This piece carries a toy's drive from the gearbox shaft out to the left crank and also works the nodding horn. A child pushes it on by hand. Distances run outward from the shaft's shoulder, in mm.
- Gearbox stub: hexagon 4.6 across flats lacking one corner, 0 to 5.9.
- Horn arm: a ring with an 11.3 bore, 3.9 wide, starting at 0. It needs a throw of 1.3, set 240° anticlockwise from the missing corner as seen from the outer end, and must not slide outward.
- Cover: passed through a slot 9.2 wide, between 7 and 11.
- Crank: mouth at 22.9, a hexagonal socket 5.2 across flats and 11.2 deep, lacking the corner in line with the stub's.
- Stall: 0.155 N m of torque, with 0.47 N m of bending at the crank's mouth.
- 50,000 a year; visible, so preferably see-through.

Three jobs share one axis, so they are moulded as one piece in clear ABS: a socket for the stub, an eccentric for the arm and a tip for the crank. That fixes the horn's timing to the crank.

The eccentric is 11 mm across and 4 mm long. A 16.4 mm flange behind it keeps the arm's ring on. Beyond this an 8.4 mm barrel passes the cover's slot with 0.4 mm a side.

The tip decides the strength. Its 5.2 mm hexagon with a 2.2 mm core has a section modulus of about 14.3 mm³, so 0.47 N m gives 33 MPa; ABS yields at 40 to 45. The root is flared to ease the corner there.

Cores enter from both ends and leave 3 mm solid between them near the tip's root. A small 1.7 mm core thins the heavy side of the eccentric, which would otherwise sink. The stub socket grips by crush ribs.

The model, in build123d:

```python
"""Left extender."""

import math
from build123d import *

DRAFT = 1
RIB_DRAFT = 0.6
CRUSH, CRUSH_R = 0.2, 0.35  # the push fit grips by ribs in the socket: their interference across, and a rib's radius
SLIP = 0.06
LAND = 2.9
LEAD_IN = 0.4
STUB_HEX, TIP_HEX, CORE_D = 4.6, 5.2, 2
BLUNT = 0.45
STUB = {-1: (14.3, 20.2), 1: (9.9, 16.4)}
EXTENDER_D, EXTENDER_END, TIP_L = 8.4, 37.2, 10.8
ECCENTRIC, ECCENTRIC_D, ECCENTRIC_L, ECCENTRIC_PHASE, FLANGE_D, FLANGE_T = 1.3, 11, 4, 240, 16.4, 1.4
CUT = Mode.SUBTRACT


def polar(start, length, angle):
    return (start[0] + length * math.cos(math.radians(angle)), start[1] + length * math.sin(math.radians(angle)))


def oblong(x0, x1, y0, y1, r=0):
    with BuildSketch() as s:
        with Locations(((x0 + x1) / 2, (y0 + y1) / 2)):
            RectangleRounded(abs(x1 - x0), abs(y1 - y0), r) if r else Rectangle(abs(x1 - x0), abs(y1 - y0))
    return s.sketch


def discs(d, *places):
    with BuildSketch() as s:
        with Locations(*(places or [(0, 0)])):
            Circle(d / 2)
    return s.sketch


def hexagon(flats, *places):
    with BuildSketch() as s:
        with Locations(*(places or [(0, 0)])):
            RegularPolygon(flats / 2, 6, major_radius=False)
    return s.sketch


def blunted(flats):
    """A hexagon that lacks its corner on the x axis."""
    with BuildSketch() as s:
        add(hexagon(flats))
        add(oblong(flats / math.sqrt(3) - BLUNT, flats, -flats, flats), mode=CUT)
    return s.sketch


def socket(shape, width, *places, slip=SLIP, count=3, turn=90):
    """The section of round, square or hexagonal holes with crush ribs, for plugs of that width."""
    with BuildSketch() as s:
        add(shape(width + slip, *places))
        with Locations(*(places or [(0, 0)])):
            with PolarLocations((width - CRUSH) / 2 + CRUSH_R, count, turn):
                Circle(CRUSH_R, mode=CUT)
    return s.sketch


def draw(sketch, z0, z1, draft=DRAFT, mode=Mode.ADD, on=Plane.XY):
    """Extrudes the sketch from z0 to z1, up or down; its sides lean in by the draft on the way."""
    with BuildPart(mode=Mode.PRIVATE) as feature:
        extrude(sketch, abs(z1 - z0), dir=(0, 0, 1), taper=draft)
        if z1 < z0:
            mirror(about=Plane.XY, mode=Mode.REPLACE)
    add(feature.part.moved(Location(on) * Pos(0, 0, z0)), mode=mode)


def peg(sketch, z0, z1, lead=0.35):
    """A parallel peg whose end has a lead-in."""
    neck = z1 - math.copysign(lead, z1 - z0)
    draw(sketch, z0, neck, 0)
    draw(sketch, neck, z1, 40)


def plug(sketch, z0, z1, mode=Mode.ADD):
    """A long plug, or its socket: a parallel land that grips, then draft."""
    land = z0 + math.copysign(LAND, z1 - z0)
    draw(sketch, z0, land, 0, mode)
    draw(sketch, land, z1, DRAFT * (0.75 if mode == CUT else 1), mode)


def hex_socket(flats, depth):
    plug(socket(blunted, flats), 0, depth, CUT)
    draw(blunted(flats + 2 * LEAD_IN), 0, LEAD_IN + 0.15, 45, CUT)


def extender_barrel(side, start):
    """Barrel from start, hexagonal tip with a flared root, socket for the output stub, and the cores between them. A caught foot bends the tip with 33 MPa."""
    shoulder, stub = EXTENDER_END - STUB[side][0], STUB[side][1] - STUB[side][0] + 0.4
    draw(discs(EXTENDER_D), start, shoulder, RIB_DRAFT)
    plug(blunted(TIP_HEX), shoulder, shoulder + TIP_L)
    draw(blunted(TIP_HEX + 1.6 * LEAD_IN), shoulder, shoulder + LEAD_IN, 45)
    hex_socket(STUB_HEX, stub)
    draw(discs(STUB_HEX - 0.6), stub, shoulder - 2.4, RIB_DRAFT, CUT)
    draw(discs(CORE_D + 0.2), shoulder + TIP_L, shoulder + 0.6, RIB_DRAFT, CUT)


with BuildPart() as p:
    draw(discs(ECCENTRIC_D + 0.1, polar((0, 0), ECCENTRIC, ECCENTRIC_PHASE)), ECCENTRIC_L, 0, RIB_DRAFT)
    peg(discs(FLANGE_D), ECCENTRIC_L, ECCENTRIC_L + FLANGE_T, 0.4)
    extender_barrel(-1, ECCENTRIC_L + FLANGE_T)
    draw(discs(1.7, polar((0, 0), 4.7, ECCENTRIC_PHASE)), 0, ECCENTRIC_L, mode=CUT)

result = p.part
```
